- This key lets a finger on the roof of a small toy aircraft work a switch on the board below.
- Datum: centre of the switch's button top; heights upward, lengths toward the tail.
- Switch: button 3.5 mm across, 0.25 mm travel, 1.6 N.
- Roof: outer face at 4.3 mm. Its opening is a 6.9 mm circle over the switch, with a neck 4.1 mm wide that runs to 5.2 mm.
- Fixing point under the roof: a flat seat 3.8 mm across at height 2.0 mm, 12.5 mm toward the tail, with a pin 1.5 mm thick at its root that tapers to 1.1 mm and hangs 1.6 mm down.
- The key must return by itself, not rattle, and show that it is the power button.
- Dry indoor use, 10 to 40 °C.
- 300,000 a year.

A loose button would need a spring and a retainer. I make cap, spring and fixing one ABS moulding, with an eye that is glued on the roof's pin.

The 5.9 mm cap leaves a 0.5 mm gap at its sides and lies flush with the roof. Behind it a short post steps down to a tail 3.1 mm wide and 1.1 mm thick, which runs under the roof to the eye. The tail bends over about 5.5 mm. The full stroke is 0.3 mm of play plus 0.25 mm of switch travel. That takes about 1.1 N at the cap, on top of the switch's 1.6 N, and stresses the tail to 1.1 x 10.6 / 0.625 = 19 MPa, which ABS bears.

A plunger under the cap ends 0.3 mm above the button, so tolerances don't hold the switch down. The power symbol is sunk 0.2 mm into the cap and needs no printing. The mould parts along the step from cap to tail, without slides.

The part in CadQuery (millimetres):

```python
"""Power key. The brief's datum lies at (0, 10.5, 25.9) here; Z is up, and +Y runs toward the aircraft's tail."""

import math
import cadquery as cq

PART_WALL = 1.1  # of the tail and the post; the cap is 0.2 thicker, for its symbol
KEY_Y = 10.5
KEY_D = 5.9
KEY_NECK = 3.1
KEY_NECK_Y = 15.6
KEY_TOP = 30.2
KEY_TAIL_TOP, KEY_EYE_Y, KEY_EYE_D, KEY_PIN_D = 27.9, 23, 3.8, 1.5
PLUNGER_D = 1.8
BOARD_T = 0.8
BOARD_Z = 20.8
BOARD_TOP = BOARD_Z + BOARD_T
SWITCH_H = 4.3
KEY_PLAY = 0.3


def level(z):
    return cq.Workplane("XY", origin=(0, 0, z))


def key_outline(z, y, d, neck_y):
    """A disc of diameter d at y, with a neck that runs to neck_y."""
    side = math.copysign(1, neck_y - y)
    corner_y = y + side * math.sqrt((d / 2) ** 2 - (KEY_NECK / 2) ** 2)
    return (
        level(z)
        .moveTo(-KEY_NECK / 2, neck_y)
        .lineTo(-KEY_NECK / 2, corner_y)
        .threePointArc((0, y - side * d / 2), (KEY_NECK / 2, corner_y))
        .lineTo(KEY_NECK / 2, neck_y)
        .close()
    )


def make_power_key():
    under = KEY_TOP - PART_WALL - 0.2
    cap = (
        key_outline(under, KEY_Y, KEY_D, KEY_NECK_Y)
        .extrude(KEY_TOP - under)
        .faces(">Z")
        .edges()
        .fillet(0.2)
    )
    tail = (
        key_outline(KEY_TAIL_TOP, KEY_EYE_Y, KEY_EYE_D, KEY_NECK_Y)
        .moveTo(0, KEY_EYE_Y)
        .circle(KEY_PIN_D / 2 + 0.03)
        .extrude(-PART_WALL)
    )
    post = (
        level(under)
        .moveTo(0, KEY_NECK_Y - PART_WALL / 2)
        .rect(KEY_NECK, PART_WALL)
        .extrude(-(under - KEY_TAIL_TOP + PART_WALL))
    )
    plunger_h = under - BOARD_TOP - SWITCH_H - KEY_PLAY
    plunger = cq.Workplane(
        obj=cq.Solid.makeCone(
            PLUNGER_D / 2 - 0.1, PLUNGER_D / 2, plunger_h, pnt=cq.Vector(0, KEY_Y, under - plunger_h)
        )
    )

    # the power symbol, moulded in
    inner, outer = 1.6 - 0.25, 1.6 + 0.25
    c = math.sqrt(0.5)
    symbol = (
        cq.Workplane("XY", origin=(0, KEY_Y, KEY_TOP))
        .moveTo(outer * c, outer * c)
        .threePointArc((0, -outer), (-outer * c, outer * c))
        .threePointArc((-inner * c, outer * c), (-inner * c, inner * c))
        .threePointArc((0, -inner), (inner * c, inner * c))
        .threePointArc((inner * c, outer * c), (outer * c, outer * c))
        .close()
        .moveTo(0, 1.2)
        .slot2D(1.6, 0.5, 90)
        .extrude(-0.2)
    )
    return cap.union(post).union(tail).union(plunger).cut(symbol)


result = make_power_key()
```
